Design the insulating base for the load end of three 100 A, 600 V fuses, 60 mm apart. Heights are from the fuse clips' centre, depths from the steel back.

- Clips: 26 mm wide, seated 22 mm out, over spring strips 30 x 16 x 0.8 mm. An 18 x 2 mm tail runs down, with an M6 bolt at −21.
- On each tail, a wire lug 18 mm wide and 4 thick. Square nuts: 13 x 13 x 5 mm.
- Fuses: axis 49 mm out; 34 mm ferrules start at 11.6.
- The back has M5 holes midway between poles, at −17 and again at 65.5 for shorter fuses. A 0.8 mm fibre sheet covers it.

Wires need everything below −46.3. From the middle pole there are 96 mm leftwards, 89 rightwards. Keep 50.8 mm over surfaces between phases and 25.4 to earth. Tightening a lug must not turn it. Indoor, 6,000 a year.

The clips' live spring strips leave only 60 − 30 = 30 mm between them, so a flat base cannot give 50.8 mm over its surface. Each pole therefore sits in its own channel, with walls rising 42 mm from the floor. BMC, compression moulded, makes the three channels in one piece with 1° of draft.

The floors are 3 mm thick and stand on legs. This lengthens the way to the steel back and makes room underneath for the square nuts, each held in a 13.5 mm pocket.

Ribs 5 mm high stand 0.2 mm from each tail. They reach past the 2 mm tail to the lug on top, so neither turns under the screwdriver. A recess 0.8 mm deep takes the spring strip, so the clip sits flat. A saddle 27 − 17 = 10 mm high carries the fuse's ferrule.

The base ends at −46, clear of the wires. Its two screws fit either pair of holes, for either fuse.

The model, in CadQuery:

```python
"""Load base. y runs up from the clips' centre, and z forward from the feet, which stand 0.8 off the steel back; the middle pole is at x = -12."""

import cadquery as cq

DEPTH = 118
T = 1.2
BACK = DEPTH - T
AXIS_Y = BACK - 49
POLE_PITCH, POLE_SHIFT = 60, -12
POLE_X = [POLE_SHIFT + i * POLE_PITCH for i in (-1, 0, 1)]
TROUGH_X = [POLE_SHIFT + i * POLE_PITCH / 2 for i in (-1, 1)]
DECK, DECK_T, RIM = -27, 3, 15  # the floors' face, their thickness, and the walls' tops; both levels count forward from the fuses' axis
CHANNEL, CHANNEL_OUT, DRAFT = 38, 46.4, 1
CLIP_BOLT = 21
SPRING_T = 0.8
SPRING_L = 16
STRAP_W = 18
LOAD_BASE, LOAD_SCREW, LINER_T = (-46, 18), -17, 0.8
FUSE_D = 34


def drafted(size, places, z, height, draft=DRAFT):
    """Rectangles of one size, extruded up or down from the level z and narrowing as they go."""
    solid = cq.Workplane("XY").pushPoints(places).rect(*size).extrude(abs(height), taper=draft)
    if height < 0:
        solid = solid.mirror("XY")
    return solid.translate((0, 0, z))


SQUARE_NUT = 13  # spreads the bolt's load on the moulding
NUT_BOSS, NUT_POCKET = (SQUARE_NUT + 6, SQUARE_NUT + 4), (SQUARE_NUT + 0.5, SQUARE_NUT + 0.5)
span = LOAD_BASE
foot = LINER_T
clips = [0]
bolts = {-CLIP_BOLT: STRAP_W}
screws = [LOAD_SCREW]
saddle = LOAD_BASE[1] - 2.5

deck, top = BACK - AXIS_Y + DECK - foot, BACK - AXIS_Y + RIM - foot
under, length, middle = deck - DECK_T, span[1] - span[0], sum(span) / 2
pole = (
    drafted((CHANNEL_OUT, length), [(0, middle)], 0, top)
    .cut(drafted((CHANNEL + 1, length + 2), [(0, middle)], top, deck - top))
    .cut(drafted((CHANNEL + 1, length + 2), [(0, middle)], 0, under))
    .cut(drafted((32, SPRING_L + 0.4), [(0, y) for y in clips], deck, -SPRING_T))  # seats of the clip springs
    .union(drafted((2.5, 14), [(s * (w / 2 + 1.45), y) for s in (-1, 1) for y, w in bolts.items()], deck, 5))  # ribs keep the tails straight
    .union(drafted((20, DECK_T), [(0, saddle)], deck, -DECK - FUSE_D / 2))  # the fuse's ferrule rests here
    .union(drafted(NUT_BOSS, [(0, y) for y in bolts], under, -5))
    .cut(drafted(NUT_POCKET, [(0, y) for y in bolts], under - 5, 5))
    .cut(cq.Workplane("XY").pushPoints([(0, y) for y in bolts]).circle(6.6 / 2).extrude(deck + 1))
)

part = drafted((POLE_PITCH - CHANNEL_OUT + 2, length - 4), [(x, middle) for x in TROUGH_X], 0, DECK_T)
for x in POLE_X:
    part = part.union(pole.translate((x, 0, 0)))
part = part.cut(
    cq.Workplane("XY").pushPoints([(x, y) for x in TROUGH_X for y in screws]).circle(5.5 / 2).extrude(DECK_T + 1)
)

result = part
```
